Rollers on a sled run in an open channel along a curved arm, beside a patient. Something must travel ahead of them that keeps fingers and loose lines out of the nip.

Datum: the channel's middle line, on the inner face of the sled's side plate.

- The channel is 50 mm wide, and its floor lies 39 mm in from the plate.
- A 10 mm round steel wire runs along each wall, its axis 25 mm in and 27.15 mm from the middle.
- The nearest roller, 47 mm in diameter, has its axis 39 mm behind the part's middle. The plate's edge is 22 mm ahead.
- The plate offers two M4 threads, 14 mm deep, 6 mm either side of the middle.
- It must never rub on wire or channel; 2 mm of clearance is enough.
- Load: a finger's push. The room is wiped with disinfectant.
- We need 800 a year.

This is a grooved plug that fills the channel's section with a 2 mm gap, beside and under the wires too. It is 46 mm wide from the plate down to its end at 37 mm, 2 mm above the floor. A groove of 7 mm radius about each wire's axis leaves 2 mm round the wire.

A plug that narrowed to 40.3 mm, to pass between the wires, would not keep out every loose line. Between each wire and the floor, 25 - 20.15 = 4.85 mm would stay open beside it, and a 4 mm infusion line lying there would pass it and reach the roller. The grooved plug has to enter from the channel's end, as the 47 mm rollers do: only 44.3 mm are free between the wires.

Along the channel it is 12 mm long. That leaves about 10 mm to the roller and keeps it inside the plate's edge.

Two M4 x 20 screws hold it. Their heads sit 10 mm from the plate, at the bottom of 8 mm wells that open toward the channel's floor, so 10 mm of thread reaches the plate. The wells leave 2 mm of wall at the sides and 4 mm between them.

The load is small, and PA12 would not score a wire if it were knocked against one. Sintering from powder makes the deep wells and the grooves without a mould, which 800 small pieces a year would be slow to repay.

The part in FreeCAD (millimetres):

```python
"""Holder wiper."""

import FreeCAD as App
import Part
from FreeCAD import Vector

CLEAR = {3: 3.4, 4: 4.5, 5: 5.5, 6: 6.6, 8: 9, 10: 11, 12: 13.5}
WIRE_D = 10
WIRE_Z = 100
CHANNEL_HALF = 25
CHANNEL_FLOOR = 86
ROLLER_REACH = 26.65
ROLLER_SHIFT = 0.5
WIRE_OFFSET = ROLLER_REACH + ROLLER_SHIFT
CHEEK_Z = (125, 145)
WIPER_LENGTH = 12
WIPER_GAP = 2
WIPER_SEAT = 10
WIPER_SCREWS = [(-6, 0), (6, 0)]
Y, Z = Vector(0, 1, 0), Vector(0, 0, 1)


def level(points, z):
    return [Vector(x, y, z) for x, y in points]


def holes(shape, d, points, way, depth):
    return shape.cut([Part.makeCylinder(d / 2, depth, p, way) for p in points])


def wiper(wide):
    """A plug that runs ahead of the rollers and keeps fingers and lines out of their channel; z runs in from the cheek."""
    plug = Part.makeBox(2 * wide, WIPER_LENGTH, WIPER_DEPTH, Vector(-wide, -WIPER_LENGTH / 2, 0))
    corners = [e for e in plug.Edges
               if abs(e.CenterOfMass.z - WIPER_DEPTH) < 1e-6 and abs(abs(e.CenterOfMass.x) - wide) < 1e-6]
    plug = plug.makeFillet(1, corners)
    plug = holes(plug, CLEAR[4], level(WIPER_SCREWS, 0), Z, WIPER_SEAT)
    return holes(plug, 8, level(WIPER_SCREWS, WIPER_SEAT), Z, WIPER_DEPTH)


WIPER_DEPTH = CHEEK_Z[0] - CHANNEL_FLOOR - WIPER_GAP

wide = CHANNEL_HALF - WIPER_GAP
part = wiper(wide)
# grooves round the wires, so that no line slips past under them
part = holes(part, WIRE_D + 2 * WIPER_GAP, [Vector(side * WIRE_OFFSET, -WIPER_LENGTH / 2, CHEEK_Z[0] - WIRE_Z) for side in (-1, 1)], Y, WIPER_LENGTH)

result = part
Part.show(result)
```
